An air cylinder raises a lifting arm by pulling on a mast of two bars, and this is the bar on the far side. Its datum is the 30 mm pin that the cylinder pulls on with up to 6.7 kN, half of it on each bar, roughly parallel to the arm's lower link. That link's axis crosses the bar 387 mm below the pin, at 8° from square, where the bar is welded to a packer 100 mm long and 90 mm high. The cylinder's eye, of 30 mm radius, sits between the bars, and a bridge plate joins their tops above it. A 42 mm spacer is welded round the pin on the inside. On the outside, a keeper plate takes two M8 screws 36 mm apart, 22.3 mm below the pin. Yearly need: 40.

The bar is a cantilever rising from the packer. The pin stands 341 mm above the packer's edge, so 3,356 N × 341 mm = 1.14 kN·m. A flat of 70 × 15 mm has a section modulus of 12,250 mm³, which gives 93 MPa: moderate for S355 with a weld at that spot.

It is laser-cut, 485 mm long. The foot runs 31 mm past the link's axis to lengthen the welds on the packer. The head ends 67 mm above the pin, so the bridge clears the eye by 37 mm.

The 30 mm pin hole is reamed in line with the opposite bar after welding, because welding would pull two finished holes out of line. It leaves 20 mm of steel on either side. Two M8 threads take the keeper.

The model, in FreeCAD:

```python
"""Far mast bar."""

import FreeCAD as App
import Part
from FreeCAD import Vector

FLOAT = 0.3  # end play that takes up the tolerances of a stack
FORK_T = 15
PIN_D = 30
PIN_FLAT = 10
KEEPER_W = 24
KEEPER_SCREWS = 36
KEEPER_AT = PIN_FLAT + FLOAT + KEEPER_W / 2
MAST_W = 70
MAST_FOOT = -418
MAST_HEAD = 67


def at(points, z=0):
    """Places on a face of the frame."""
    return [Vector(x, y, z) for x, y in points]


def drill(shape, places, diameter, depth):
    return shape.cut([Part.makeCylinder(diameter / 2, depth, p - Vector(0, 0, depth)) for p in places])


def lead_in(shape, places, diameter, size=0.5):
    return shape.cut([
        Part.makeCone(diameter / 2 - size, diameter / 2 + size, 2 * size, p - Vector(0, 0, 2 * size))
        for p in places
    ])


def keeper_screws(x, y, angle):
    """The two screws of the keeper that lies beside a pin, in that direction."""
    turn = App.Rotation(Vector(0, 0, 1), angle)
    screws = [Vector(x, y, 0) + turn.multVec(Vector(KEEPER_AT, side * KEEPER_SCREWS / 2, 0)) for side in (-1, 1)]
    return [(p.x, p.y) for p in screws]


def pin_holes(shape, pins, keeper_angle=None, thickness=FORK_T):
    """Reamed holes through a fork plate; the far plate takes the keepers."""
    shape = drill(shape, at(pins, thickness), PIN_D, thickness)
    shape = lead_in(shape, at(pins, thickness), PIN_D)
    if keeper_angle is not None:
        screws = [p for pin in pins for p in keeper_screws(*pin, keeper_angle)]
        shape = drill(shape, at(screws, thickness), 8, thickness)
    return shape


keeper_angle = -90

bar = Part.makeBox(MAST_W, MAST_HEAD - MAST_FOOT, FORK_T, Vector(-MAST_W / 2, MAST_FOOT, 0))
corners = [e for e in bar.Edges if e.BoundBox.ZLength > FORK_T / 2]
bar = bar.makeFillet(3, corners)
bar = pin_holes(bar, [(0, 0)], keeper_angle)

result = bar
Part.show(result)
```
